A robot's wrist gear is driven through a 40-tooth pulley on its input shaft, with very little depth to spare. Measure from the shaft's end face, which is 25 mm across and has four M3 threads on a 17 mm circle. A fixed bearing boss, 45 mm across, surrounds the shaft and ends 2 mm behind that face. Its 96 mm flange lies 8 mm behind. The inside of the cover is only 7.5 mm in front. The HTD 5M belt, 9 mm wide, must run from 5.5 mm behind the face to 3.5 mm in front, and the motor pulley guides its outer side. The belt is put on last, from the cover's side. Peak torque is 3 Nm at about 3,100 rpm. Each year takes 400.

The belt has to run round the bearing boss, so the pulley is a cup. A 48 mm recess, 6 mm deep, goes over the 45 mm boss with 1.5 mm all round and 0.5 mm at its floor. A plain pulley of this 13 mm width, set in front of the boss, would run into the cover. The cup also brings the belt's pull close to the bearing.

A shallow 25.04 mm seat centres the pulley on the shaft. Four M3 screws clamp a 3 mm web to the end face. Their heads sit in a 26 mm recess, so they stand only half a millimetre proud and clear the cover.

The single 66 mm flange is on the inner side. The outer side stays open for the belt to drop over, and the motor pulley guides it there. The body is turned in 6061-T6 for low inertia, and its grooves are milled.

The model, in FreeCAD:

```python
"""Axis 5 pulley. z = 0 is its inner face, on the flange's side, 7.5 mm behind the shaft's end face; +z points to the cover."""

import math
import FreeCAD as App
import Part
from FreeCAD import Vector

LEAD = 0.5  # lead-in chamfer
PLAY = 0.04  # on the seat that slips over the shaft's end
CLEAR = {3: 3.4, 4: 4.5, 5: 5.5, 6: 6.6, 8: 9, 10: 11, 12: 13.5}
BELT_PITCH = 5
LARGE_TEETH = 40
BELT_LINE = 0.57
GROOVE_DEEP, GROOVE_R, GROOVE_FLANK, GROOVE_TIP = 2.16, 1.6, 7, 0.48  # the HTD 5M groove: round floor, flared flanks, rounded tips
PULLEY_WIDE, PULLEY_RIM, PULLEY_FLANGE = 13, 1.5, 66


def sin(degrees):
    return math.sin(math.radians(degrees))


def cos(degrees):
    return math.cos(math.radians(degrees))


def ring(count, across, start=0):
    return [(across / 2 * cos(start + 360 * k / count), across / 2 * sin(start + 360 * k / count)) for k in range(count)]


def turn(profile):
    """Revolves corners (diameter, z) about the z axis."""
    points = [Vector(d / 2, 0, z) for d, z in profile]
    face = Part.Face(Part.makePolygon(points + points[:1]))
    return face.revolve(Vector(0, 0, 0), Vector(0, 0, 1), 360)


PULLEY_BEARING = (25, 37, 7)


def pulley_d(teeth):
    return round(teeth * BELT_PITCH / math.pi - 2 * BELT_LINE, 2)


TEETH_WIDE = PULLEY_WIDE - PULLEY_RIM
CUP_D, CUP_DEEP, CUP_SEAT, CUP_WEB, CUP_RECESS = 48, 6, 7.5, 10.5, 26
SEAT_D = PULLEY_BEARING[0] + PLAY
AXIS5_CUP = [(0, -1), (CUP_D + 2 * LEAD, -1), (CUP_D + 2 * LEAD, 0), (CUP_D, LEAD), (CUP_D, CUP_DEEP),
             (SEAT_D + 2 * 0.3, CUP_DEEP), (SEAT_D, CUP_DEEP + 0.3), (SEAT_D, CUP_SEAT), (0, CUP_SEAT)]


def groove_side(teeth):
    """Half of the groove on +x: the middle of its floor, the flank's ends, the middle and the end of the tip's arc."""
    rim = pulley_d(teeth) / 2
    floor = Vector(rim - GROOVE_DEEP + GROOVE_R, 0, 0)
    along = Vector(cos(GROOVE_FLANK), sin(GROOVE_FLANK), 0)
    across = Vector(-sin(GROOVE_FLANK), cos(GROOVE_FLANK), 0)
    beside = floor + across * (GROOVE_R + GROOVE_TIP)
    tip = beside + along * (math.sqrt((rim - GROOVE_TIP) ** 2 - beside.dot(across) ** 2) - beside.dot(along))
    outward = tip * (1 / tip.Length)
    halfway = outward - across
    return [floor - Vector(GROOVE_R, 0, 0), floor + across * GROOVE_R, tip - across * GROOVE_TIP,
            tip + halfway * (GROOVE_TIP / halfway.Length), tip + outward * GROOVE_TIP]


def toothed_rim(teeth, z0):
    """The solid disc with the belt's grooves around it."""
    upper = groove_side(teeth)
    bottom, root, flank, bend, end = upper
    _, root_low, flank_low, bend_low, end_low = [Vector(p.x, -p.y, 0) for p in upper]
    rim, step = pulley_d(teeth) / 2, 360 / teeth
    next_end = step - math.degrees(math.atan2(end.y, end.x))
    tooth = [
        Part.Arc(end_low, bend_low, flank_low).toShape(),
        Part.LineSegment(flank_low, root_low).toShape(),
        Part.Arc(root_low, bottom, root).toShape(),
        Part.LineSegment(root, flank).toShape(),
        Part.Arc(flank, bend, end).toShape(),
        Part.Arc(end, Vector(rim * cos(step / 2), rim * sin(step / 2), 0),
                 Vector(rim * cos(next_end), rim * sin(next_end), 0)).toShape(),
    ]
    edges = [e.rotated(Vector(0, 0, 0), Vector(0, 0, 1), k * step) for k in range(teeth) for e in tooth]
    face = Part.Face(Part.Wire(edges))
    return face.extrude(Vector(0, 0, TEETH_WIDE)).translated(Vector(0, 0, z0))


flange = Part.makeCylinder(PULLEY_FLANGE / 2, PULLEY_RIM)
pulley = flange.fuse(toothed_rim(LARGE_TEETH, PULLEY_RIM)).removeSplitter()

recess = Part.makeCylinder(CUP_RECESS / 2, PULLEY_WIDE - CUP_WEB + 1, Vector(0, 0, CUP_WEB))
pulley = pulley.cut(turn(AXIS5_CUP)).cut(recess)

holes = [Part.makeCylinder(CLEAR[3] / 2, CUP_WEB - CUP_SEAT + 1.5, Vector(x, y, CUP_SEAT - 0.5)) for x, y in ring(4, 17, 45)]
pulley = pulley.cut(holes)

result = pulley
Part.show(result)
```
